Batteries and camera heads are changed on a drone by hand, without tools. This piece takes their round spigot; one sits on the upper mount and one under the hub. Take z from the plate's face toward the spigot, and x toward the lever.

- Spigot: 39.95 mm diameter, 19.5 mm long under a 46 mm flange. A groove 4.4 mm wide, 36 mm at its root, has its middle 5.5 mm from the flange. The last 4 mm are a cone.
- Plate: 4 or 6.5 mm thick, with a 48.4 mm hole and 4.5 mm holes at radius 30, at 50°, 130°, 220° and 260°.
- Bought cam lever: M4 stud, 1 mm stroke, 1.5 kN.
- Bought index plunger: M8 x 1, 4 mm pin.
- Loads: 590 N pressing in, 265 N pulling out, 25 N m sideways.
- Keep within radius 41.
- 80 a year.

Sway is the hard load, so the bore should be long. The collar stands 11 mm above the plate, and a 48 mm skirt reaches 9 mm through it. Over some 15 mm of straight spigot, of which the groove leaves 2.8 and 7.8 mm to bear, 25 N m presses the bore's mouth with about 23 MPa and its far end with 17 MPa.

A 4 mm slit through collar and skirt lets the lever close the 40 mm bore. The four screws leave the arc from 260° round to the slit unheld, so that jaw can bend. The lever's stud passes a 4.5 mm hole in this jaw and threads into the fixed one.

Opposite, a boss takes the plunger 5.5 mm above the plate, level with the spigot's groove. Its pin alone can hold the pull: 265 N over 12.6 mm² is 21 MPa.

I mill it from 7075, because the jaw flexes at every change and the threads are fine and loaded.

CAD program (CadQuery, mm):

```python
"""Receiver. A slit collar, 20 long: a cam lever, which swings in the collar's plane, pinches its free jaw onto the spigot. A sprung latch pin drops into the spigot's groove."""

import math
import cadquery as cq

CLEAR = {2.5: 2.9, 3: 3.4, 4: 4.5}
LEAD_IN = 0.5  # chamfer at the mouth of a seat
RECEIVER_D, RECEIVER_H, RECEIVER_SLIT, RECEIVER_SCREW_R, RECEIVER_SCREW_ANGLES = 52, 11, 4, 30, (50, 130, 220, 260)
SKIRT_D = 48
SKIRT_L = 9
LUG_X, LUG_END, LUG_W = 33, 39, 20
LATCH_X = -31
LATCH_BOSS_W = 14
LATCH_D = 8
SPIGOT_D = 40


def polar(r, angle):
    return r * math.cos(math.radians(angle)), r * math.sin(math.radians(angle))


def inside_corner(edge):
    """Whether an upright edge stands where a lug or boss meets the round of the collar."""
    c = edge.Center()
    return abs(math.hypot(c.x, c.y) - RECEIVER_D / 2) < 0.01


RECEIVER_HOLES = [polar(RECEIVER_SCREW_R, a) for a in RECEIVER_SCREW_ANGLES]

receiver = cq.Workplane("XY").circle(RECEIVER_D / 2).extrude(RECEIVER_H)
for a in RECEIVER_SCREW_ANGLES:
    receiver = receiver.union(
        cq.Workplane("XY")
        .transformed(rotate=(0, 0, a))
        .center(RECEIVER_SCREW_R / 2, 0)
        .slot2D(RECEIVER_SCREW_R + 10, 10)
        .extrude(RECEIVER_H)
    )
lug = cq.Workplane("XY").box(LUG_END, LUG_W, RECEIVER_H, centered=(False, True, False))
latch_boss = (
    cq.Workplane("XY")
    .box(-LATCH_X, LATCH_BOSS_W, RECEIVER_H, centered=(False, True, False))
    .translate((LATCH_X, 0, 0))
)
receiver = receiver.union(lug).union(latch_boss)
receiver = receiver.edges("|Z").filter(inside_corner).fillet(2.6)

receiver = (
    receiver.union(cq.Workplane("XY").circle(SKIRT_D / 2).extrude(-SKIRT_L))
    .cut(cq.Workplane("XY").pushPoints(RECEIVER_HOLES).circle(4 / 2).extrude(RECEIVER_H))
    .faces(">Z")
    .workplane(origin=(0, 0, RECEIVER_H))
    .cskHole(SPIGOT_D, SPIGOT_D + 2 * LEAD_IN, 90)
)

slit = cq.Workplane("XY").box(LUG_END, RECEIVER_SLIT, 2 * RECEIVER_H, centered=(False, True, True))
lug_plane = cq.Workplane("XZ", origin=(LUG_X, 0, RECEIVER_H / 2))
clear_hole = lug_plane.circle(CLEAR[4] / 2).extrude(LUG_W)
pin_hole = lug_plane.circle(4 / 2).extrude(-LUG_W)
latch_hole = cq.Workplane("YZ", origin=(0, 0, RECEIVER_H / 2)).circle(LATCH_D / 2).extrude(LATCH_X)

result = receiver.cut(slit).cut(clear_hole).cut(pin_hole).cut(latch_hole)
```
